- Tool face of a 5 kg robot arm. It passes every load to a force sensor behind it, and may touch nothing else rigid.
- Datum: tool face; plus toward the arm.
- Tools: ISO 9409-1-50-4-M6, so a 63 mm pilot, a 31.5 mm recess, four M6 on a 50 mm circle at 45°, and a 6 mm dowel hole at 0° on that circle.
- Sensor web: its face lies at 16.6 mm and is 5 mm thick. Contact is allowed within 32 mm across. It has a 10 mm centre bore, four M4x10 screws on a 22 mm circle at 45°, and places for 4 mm dowels at 0° and 180° on it.
- Sensor housing: a 64 mm bore from 6.5 to 13 mm, with its floor at 13 mm. The gap must be sealed to IP54.
- Load: 35 Nm about the axis or across it, 50 N of pressing.
- 4,000 a year.

The tool face is given by the standard, so the freedom lies behind it. The flange is turned from 7075, whose threads stand frequent tool changes, then drilled and tapped.

A 12 mm disc holds the M6 threads, 8.5 mm deep, with 1 mm left under the drill's point. It ends 1 mm short of the housing's floor and has 0.5 mm of air round it, so only the 32 mm hub in the middle touches the sensor.

A 2 mm O-ring in a groove of 60.8 mm closes that air gap. It is squeezed to 1.6 mm and stays soft enough to let the flange move.

Four M4 at about 4 kN each hold only 4 × 4 × 0.15 × 11 = 26 Nm by friction, less than 35. Two 4 mm dowels therefore carry the torque, with 35 / 0.022 = 1.6 kN each. A 10 mm pilot, 3 mm long, centres the hub.

The model, in CadQuery:

```python
"""Tool flange. The tool face lies at z = -99.6, and Z points toward the arm."""

from math import cos, radians, sin, tan
import cadquery as cq

FLANGE_REACH = 99.6
PITCH = {2: 0.4, 3: 0.5, 4: 0.7, 5: 0.8, 6: 1, 8: 1.25}
LEAD_IN, EDGE = 0.5, 0.3
SLIP = 0.025
DIAGONALS = (45, 135, 225, 315)
FLANGE_R = 31.5
FLANGE_T = 12
TOOL_CIRCLE, TOOL_RECESS_R, TOOL_RECESS, TOOL_DOWEL, TOOL_THREAD = 25, 15.75, 6.2, 6, 8.5
WEB_TO = 83
SENSOR_HUB_R = 16
SENSOR_PILOT_R = 5
SENSOR_CIRCLE = 11
HUB_THREAD = 6.5
HUB_DOWEL, HUB_DOWEL_ANGLES = 4, (0, 180)  # they carry the torque about the axis
O_RING_BORE = 60.8
O_RING_AT = 90.2
O_RING_GROOVE = 2.6


def polar(r, angle):
    return r * cos(radians(angle)), r * sin(radians(angle))


def circle_of(r, angles):
    return [polar(r, a) for a in angles]


def slope(length, angle):
    return length * tan(radians(angle))


def drill_depth(d, thread):
    return thread + 1.6 * PITCH[d]


def tapped(d, thread):
    """A blind tapped hole below z = 0, with its tap drill."""
    core, deep = (d - PITCH[d]) / 2, drill_depth(d, thread)
    return (
        cq.Workplane("XZ")
        .polyline([(0, 0), (d / 2, 0), (d / 2, -thread), (core, -thread), (core, -deep), (0, -deep - slope(core, 20))])
        .close()
        .revolve(360, (0, 0, 0), (0, 1, 0))
        .val()
    )


def tool_flange_body():
    face, back, groove = -FLANGE_REACH, FLANGE_T - FLANGE_REACH, O_RING_BORE / 2
    low, high = -O_RING_AT - O_RING_GROOVE / 2, -O_RING_AT + O_RING_GROOVE / 2
    pilot, top = SENSOR_PILOT_R - SLIP, 3 - WEB_TO
    return (
        cq.Workplane("XZ")
        .moveTo(0, face + TOOL_RECESS)
        .lineTo(TOOL_RECESS_R, face + TOOL_RECESS)
        .lineTo(TOOL_RECESS_R, face + LEAD_IN)
        .lineTo(TOOL_RECESS_R + LEAD_IN, face)
        .lineTo(FLANGE_R - 1, face)
        .lineTo(FLANGE_R, face + 1)
        .lineTo(FLANGE_R, low)
        .lineTo(groove, low)
        .lineTo(groove, high)
        .lineTo(FLANGE_R, high)
        .lineTo(FLANGE_R, back - EDGE)
        .lineTo(FLANGE_R - EDGE, back)
        .lineTo(SENSOR_HUB_R + 1, back)
        .tangentArcPoint((-1, 1))
        .lineTo(SENSOR_HUB_R, -WEB_TO - EDGE)
        .lineTo(SENSOR_HUB_R - EDGE, -WEB_TO)
        .lineTo(pilot, -WEB_TO)
        .lineTo(pilot, top - LEAD_IN)
        .lineTo(pilot - LEAD_IN, top)
        .lineTo(0, top)
        .close()
        .revolve(360, (0, 0, 0), (0, 1, 0))
    )


tool_face = cq.Workplane("XY", origin=(0, 0, -FLANGE_REACH))
into_tool_face = cq.Workplane("YX", origin=(0, 0, -FLANGE_REACH))
hub_face = cq.Workplane("XY", origin=(0, 0, -WEB_TO))

tool_thread = tapped(6, TOOL_THREAD)
hub_thread = tapped(4, HUB_THREAD)
lead_in = cq.Solid.makeCone(TOOL_DOWEL / 2 + LEAD_IN, TOOL_DOWEL / 2 - LEAD_IN, 2 * LEAD_IN)

result = (
    tool_flange_body()
    .cut(into_tool_face.pushPoints(circle_of(TOOL_CIRCLE, DIAGONALS)).eachpoint(lambda loc: tool_thread.moved(loc), True))
    .cut(tool_face.center(TOOL_CIRCLE, 0).circle(TOOL_DOWEL / 2).extrude(TOOL_RECESS))
    .cut(tool_face.pushPoints(circle_of(TOOL_CIRCLE, (0, *DIAGONALS))).eachpoint(lambda loc: lead_in.moved(loc), True))
    .cut(hub_face.pushPoints(circle_of(SENSOR_CIRCLE, DIAGONALS)).eachpoint(lambda loc: hub_thread.moved(loc), True))
    .cut(hub_face.pushPoints(circle_of(SENSOR_CIRCLE, HUB_DOWEL_ANGLES)).circle(HUB_DOWEL / 2).extrude(-(HUB_DOWEL + 1)))
)
```
